Ten leads and an air hose, a bundle 50 mm across, rise through the middle of a robot's greased waist reducer, and a fixed part has to keep the grease off them while the turret turns round it by 160° each way. All heights are from the underside of the reducer's fixed carrier, which has a 65 mm bore, an O-ring of 70 mm bore and 2 mm cord in that face, and four M5 threads on an 86 mm circle; below it the base leaves a 104 mm opening. A 65 × 85 × 10 shaft seal in the turret sits from 100 to 110 mm up, with its lip at 102.5 mm, a gear with a 67 mm bore spins in between, and a rubber plug that turns with the turret begins at 114 mm. Yearly need: 300.

The seal wants a round 65 mm track and the bundle wants all the room inside it, so this is a thin flanged tube, turned from C45 hollow bar and blackened. The bore is 57 mm, which leaves a 4 mm wall and 7 mm over the bundle's diameter.

The flange, 100 mm across and 4 mm thick, bolts up against the carrier from below. It covers the O-ring and passes the base's opening with 2 mm all round. Four 5.5 mm holes match the carrier's threads.

The tube ends 112 mm above the carrier face, 2 mm short of the turning plug. Its top tapers by 2 mm on the radius at 20° to open the seal's lip during assembly. The taper starts at 106.5 mm, so the lip runs on the full diameter. Both mouths of the bore are chamfered, 3 mm at the foot and 1 mm at the top, because the leads twist and rub there.

CAD program (FreeCAD, mm):

```python
"""Cable tube. z = 0 is the flange's underside, 4 mm below the carrier's face.
BASE_SEAT_Z and TUBE_TOP are heights over the base's underside, which lies 20 mm below that face."""

import math
import FreeCAD as App
import Part
from FreeCAD import Vector


def polar(r, angle):
    return (r * math.cos(math.radians(angle)), r * math.sin(math.radians(angle)))


def circle_of(r, count, first=0):
    return [polar(r, first + 360 * k / count) for k in range(count)]


LEAD = 0.5  # lead-in chamfer of seats and shafts
PLAY = 0.04  # off the diameter of spigots and slip fits
SEAL_LEAD = 20  # degrees, on the tapers that open a shaft seal's lip
CLEAR = {3: 3.4, 4: 4.5, 5: 5.5, 6: 6.6, 8: 9, 10: 11, 12: 13.5}
BASE_SEAT_Z = 20
TUBE_D, TUBE_BORE, TUBE_FLANGE, TUBE_FLANGE_T, TUBE_TOP = 65, 57, 100, 4, 132  # cable tube, open at its foot
TUBE_LEAD, TUBE_MOUTHS = 2, (3, 1)  # the taper for its seal, and the chamfers of its bore at foot and top
TUBE_SCREWS = circle_of(43, 4, 45)


def turned(profile):
    """Revolves points (r, z) about z."""
    points = [Vector(r, 0, z) for r, z in profile]
    face = Part.Face(Part.makePolygon(points + points[:1]))
    return face.revolve(Vector(0, 0, 0), Vector(0, 0, 1), 360)


def seal_taper(d, z, lead):
    """The end of a seal's track at z."""
    return [(d / 2, z - lead / math.tan(math.radians(SEAL_LEAD))), (d / 2 - lead, z)]


TUBE_Z = BASE_SEAT_Z - TUBE_FLANGE_T
TUBE_L = TUBE_TOP - TUBE_Z
CABLE_TUBE = [
    (TUBE_BORE / 2 + TUBE_MOUTHS[0], 0),
    (TUBE_FLANGE / 2 - LEAD, 0),
    (TUBE_FLANGE / 2, LEAD),
    (TUBE_FLANGE / 2, TUBE_FLANGE_T),
    ((TUBE_D - PLAY) / 2, TUBE_FLANGE_T),
    *seal_taper(TUBE_D - PLAY, TUBE_L, TUBE_LEAD),
    (TUBE_BORE / 2 + TUBE_MOUTHS[1], TUBE_L),
    (TUBE_BORE / 2, TUBE_L - TUBE_MOUTHS[1]),
    (TUBE_BORE / 2, TUBE_MOUTHS[0]),
]

piece = turned(CABLE_TUBE)
screws = [Part.makeCylinder(CLEAR[5] / 2, TUBE_FLANGE_T, Vector(x, y, 0)) for x, y in TUBE_SCREWS]

result = piece.cut(screws)
Part.show(result)
```
